The lower end of a vertical lead screw must be steadied, and the same piece is the emergency stop for its nut. The screw's axis runs 63 mm in front of a flat 15 mm backplate. Its end carries a 608 ball bearing, 22 outside and 7 wide, which must be free to move endways because the screw is located at its top. A rubber ring, 36 outside and 23 bore, lies on top round the screw; if the limit switch fails, the nut drives onto it until the motor stalls, with up to 1320 N (1.2 N m through a 2 mm lead at 35% efficiency). Two M5 x 25 screws come through the backplate, 28 apart and level with each other. It is a clean, warm place inside a cover, and 120 are built yearly.

This is a short cantilever with a bearing seat in it, milled from 6061 on both sides and cross-drilled in a jig. It is 44 wide and reaches 83 from the backplate, so the 36 mm rubber ring is carried all round. The free corners are rounded.

The stop load sets the thickness. At the backplate, 1320 N x 63 mm = 83 160 N mm; on a 44 x 16 section that is 44 MPa. The two screws sit 10 mm from the lower edge, so they share 83 160/10 = 8316 N, about 4200 N each, with 10 mm of thread in the aluminium. Tightened to 5 N m, each clamps with about 5/(0.2 x 0.005) = 5000 N, so the block stays on the backplate. In a block 12 thick, with the screws at mid-height, they would be 6 mm from that edge and take about 6900 N each. That is 490 MPa in an M5, more than a countersunk one is tightened to, and the block would tip away from the backplate.

The lower limit switch's lead bends close under the block. The designer of the wiring is asked to lay it 4 mm lower there, to clear the 16 mm thickness.

The seat is 22.01 across and 8 deep for a bearing 7 wide. The outer ring slides in it and has 1 mm to spare below, so a warm screw can grow. Under the seat the bore narrows to 18, which leaves a 2 mm ledge and lets the screw's end pass.

The part in CadQuery (millimetres):

```python
"""Foot bearing block."""

import cadquery as cq


def mid(span):
    return (span[0] + span[1]) / 2


def size(span):
    return span[1] - span[0]


def around(middle, width):
    return (middle - width / 2, middle + width / 2)


PITCH = 0.8  # M5
TAP_DRILL = 4.2
LEAD_IN, SEAT_PRESS = 0.5, 0.01
RUN_OUT = 1.3  # thread beyond a screw's tip
BACKPLATE_Y = (-17, -2)
BACK_Y = BACKPLATE_Y[0]
LEAD_AT = (113, -80)
BEARING_608 = (8, 12.5, 22, 7)
FOOT_BEARING = (around(LEAD_AT[0], 44), (-100, BACK_Y), (1146, 1162))  # from and to on each axis, in the machine
FOOT_SCREW_Z = FOOT_BEARING[2][0] + 10  # the stop load tips the block about its lower edge, so the screws sit well above it

# A block that stands out from the backplate, round at its free end
x, y, z = FOOT_BEARING
origin = (mid(x), mid(y), z[0])  # the middle of its underside
piece = (
    cq.Workplane("XY", origin=origin)
    .box(size(x), size(y), size(z), centered=(True, True, False))
    .edges("|Z and <Y")
    .fillet(8)
)

# Bearing seat, with a lead-in
radius = (BEARING_608[2] + SEAT_PRESS) / 2  # the outer ring floats
depth = BEARING_608[3] + 1
bearing_seat = (
    cq.Workplane("XZ", origin=(*LEAD_AT, z[1]))
    .polyline([(0, -depth), (radius, -depth), (radius, -LEAD_IN), (radius + LEAD_IN, 0), (0, 0)])
    .close()
    .revolve(360, (0, 0, 0), (0, 1, 0))
)
passage = cq.Workplane("XY", origin=(*LEAD_AT, z[0])).circle(18 / 2).extrude(size(z))
piece = piece.cut(bearing_seat).cut(passage)

# Blind threads for the M5x25 screws from behind, with room for the tap
threaded = 25 - size(BACKPLATE_Y) + RUN_OUT
drilled = threaded + 3 * PITCH
back = cq.Workplane("XZ", origin=(LEAD_AT[0], BACK_Y, FOOT_SCREW_Z)).pushPoints([(u, 0) for u in around(0, 28)])
piece = piece.cut(back.circle(5 / 2).extrude(threaded)).cut(back.circle(TAP_DRILL / 2).extrude(drilled))

result = piece.translate(tuple(-c for c in origin))
```
